Fifty of these a year, five to a hand. The part sits on a servo and winds the cord that closes a digit. Datum: the servo's output axis and case face.

The servo's horn is 16 mm across and 3 mm high, with four 1.6 mm holes on a 12 mm circle for 2 mm thread-forming screws. The 1 mm braided cord leaves 8 mm above the face and ends in a knot on your part. A similar part, 23.5 mm wide, turns on an axis 24 mm away; the box's cover lies 17.5 mm above the face. On one side a wall stands 12.5 mm from the axis, and in front of it a snap hook that holds the servo, from 8.9 mm off the axis outward, rises 1.3 mm above the face.

The servo must hold 36 N in the cord for long spells with 0.2 N m, and wind 24 mm in well under a second at 420 deg/s. At stall it gives 1.0 N m. Nothing may catch the cord.

Holding sets the largest radius: 0.2 N m / 36 N = 5.6 mm to the cord's middle. Speed sets the smallest: 24 mm in 1 s at 7.3 rad/s needs 3.3 mm. A drum of 4.5 mm radius puts the cord at 5 mm and winds the 24 mm in 0.65 s.

The groove is 1.8 mm wide at the drum, with room for two turns. Its flange is 23.5 mm across, which leaves 0.5 mm to the neighbour. Below, the flank slopes, so the spool prints in PETG on its top face without support.

A recess centres it on the horn. Its foot starts 1.8 mm above the face, 0.5 mm higher than the servo's snap hook. Two screws at 12 mm take the stall torque with 83 N each. Their heads end 1.2 mm below the cord's track, partly proud of the sloping flank; the holes above them graze the drum by 0.45 mm. The knot lies in a central well behind a 1.4 mm bore.

The model, in CadQuery:

```python
"""Flexor spool."""

import cadquery as cq

M2_HOLE = 2.4
HORN_D, HORN_H, HORN_PCD = 16, 3, 12
SPOOL_D = 23.5
SPOOL_FOOT = 1.8
SPOOL_TOP = 10.2
DRUMS = {"flexor": (4.5, 8)}  # radius and level of each groove
SPOOL_HUB = 9.4  # radius of a flat or flexor spool's hub
FLEXOR_GROOVE, SCREW_SEAT, SCREW_BORE = 1.8, 4.2, 3.9  # a flexor's groove takes two turns; seat and counterbore of the short horn screws
KNOT_HOLE = 1.4
FLANK = 0.75
KNOT_D = 3.2


def spool_blank(low, high, flange, drum):
    """A drum with one groove, whose inner flank slopes so that it prints on its outer face."""
    radius, level = DRUMS[drum]
    floor = level + 0.5 - FLEXOR_GROOVE
    hub = [(SPOOL_HUB, low), (SPOOL_HUB, floor - FLANK * (SPOOL_HUB - radius))]
    spool = (
        cq.Workplane("XZ")
        .polyline([(0, low), *hub, (radius, floor), (radius, level + 0.5), (flange, level + 0.9), (flange, high), (0, high)])
        .close()
        .revolve(360, (0, 0), (0, 1))
    )
    # Every tendon ends in a knot in a well, behind a bore of its own
    way = cq.Workplane("XZ", origin=(0, 0, level)).circle(KNOT_HOLE / 2).extrude(-flange)
    well = cq.Workplane("XY", origin=(0, 0, level - 1.2)).circle(KNOT_D / 2).extrude(high - level + 1.2)
    return spool.cut(way).cut(well)


high = SPOOL_TOP
drum = "flexor"
seat = SCREW_SEAT

pilot = cq.Workplane("XY").circle(HORN_D / 2 + 0.15).extrude(HORN_H)  # pilot on the horn

result = (
    spool_blank(SPOOL_FOOT, high, SPOOL_D / 2, drum)
    .cut(pilot)
    .copyWorkplane(cq.Workplane("XY", origin=(0, 0, high)))
    .pushPoints([(HORN_PCD / 2, 0), (-HORN_PCD / 2, 0)])
    .cboreHole(M2_HOLE, SCREW_BORE, high - seat, high)
)
```
